- Seals the cable exit of a small actuator and keeps a 20 N tug on the lead away from the solder joints.
- Datum: centre of the exit window, on the outer face of the rear wall.
- The window is 6.4 wide and 2.8 high, in a 1.1 mm wall. It is split across its width, so the wall closes round the piece.
- A flat lead, 4.4 by 1.1 mm, passes through the centre.
- Inside, a circuit board's edge stands 1.2 mm behind the wall. The space there is 12.4 wide and reaches 1.4 mm above the centre, with ample room below.
- Outside, a mounting lug begins 2.1 mm below the centre; a pin crosses it 4.8 mm behind the wall.
- Dry indoor use; 10,000 a year.

Three blocks on one flat lead do the work: a head outside, a neck in the window and a keeper behind the wall. Moulded TPE is soft enough to seal and to be squeezed.

The neck is 6.7 by 3.1 mm, 0.3 mm over the window each way. The window squeezes its 2 mm of rubber height by about 15 % onto the lead.

The keeper is 10.4 by 3.8 by 1.2 mm and fills the gap to the board, so it cannot slip inward. There is little room above, so its extra height goes downward. It bears on about 22 mm² of wall: 20 N is 0.9 MPa. The squeezed neck alone does not grip the lead that hard. In TPE of 70 Shore A, about 5 MPa stiff, the 15 % squeeze puts 0.75 MPa on the lead's two flat sides, 9.7 mm² in all: 7 N, which at a friction of 0.5 holds under 4 N. So the piece is moulded onto the lead, in a TPE that bonds to the lead's jacket: over the full 4.6 mm the bond has 46 mm², and 20 N is 0.4 MPa. The TPE is firm, about 90 Shore A, so that the keeper does not fold through the window. At that firmness it is about 20 MPa stiff: friction alone would hold about 15 N, still too little, and the neck takes about 20 N to squeeze, which fingers can do. The slot in the model is the room that the lead fills. The grip still needs a pull test.

The head, 9 by 4.2 mm, covers the window and stops at the lug's top. It stands out 2.3 mm, short of the pin.

CAD program (FreeCAD, mm):

```python
"""Grommet, moulded onto the lead in firm TPE, about 90 Shore A, that bonds to the lead's jacket.
z = 0 on the housing's rear face; the head lies outside, below it."""

import FreeCAD as App
import Part
from FreeCAD import Vector

LEAD_IN = 0.3
WALL = 1.1
CORE_D, CORES = 1.1, 4
GROMMET_W, GROMMET_H, GROMMET_L, GROMMET_R = 9, 4.2, 2.3, 0.5
NECK_W, NECK_H, KEEPER_W, KEEPER_H, KEEPER_T = 6.4, 2.8, 10.4, 3.8, 1.2
NECK_SQUEEZE = 0.3  # the housing squeezes the neck 15 % onto the lead, as a seal; the bond to the lead takes the 20 N tug


def centred_box(w, h, t, y, z):
    """Box centred on x = 0 and on y, that stands on z."""
    return Part.makeBox(w, h, t, Vector(-w / 2, y - h / 2, z))


grommet = centred_box(GROMMET_W, GROMMET_H, GROMMET_L, 0, -GROMMET_L)
corners = [e for e in grommet.Edges if abs(e.CenterOfMass.z + GROMMET_L / 2) < 0.01]
grommet = grommet.makeFillet(GROMMET_R, corners)
rim = [e for e in grommet.Edges if e.CenterOfMass.z < -GROMMET_L + 0.01]
grommet = grommet.makeFillet(LEAD_IN, rim)

# neck and inner keeper
neck = centred_box(NECK_W + NECK_SQUEEZE, NECK_H + NECK_SQUEEZE, WALL, 0, 0)
keeper = centred_box(KEEPER_W, KEEPER_H, KEEPER_T, (NECK_H - KEEPER_H) / 2, WALL)
grommet = grommet.fuse(neck).fuse(keeper).removeSplitter()

# room of the lead, which the piece is moulded round
r = CORE_D / 2
x = CORES * CORE_D / 2 - r
z = -GROMMET_L
slot = Part.Wire([
    Part.LineSegment(Vector(-x, -r, z), Vector(x, -r, z)).toShape(),
    Part.Arc(Vector(x, -r, z), Vector(x + r, 0, z), Vector(x, r, z)).toShape(),
    Part.LineSegment(Vector(x, r, z), Vector(-x, r, z)).toShape(),
    Part.Arc(Vector(-x, r, z), Vector(-x - r, 0, z), Vector(-x, -r, z)).toShape(),
])
lead = Part.Face(slot).extrude(Vector(0, 0, 2 * GROMMET_L))

result = grommet.cut(lead)
Part.show(result)
```
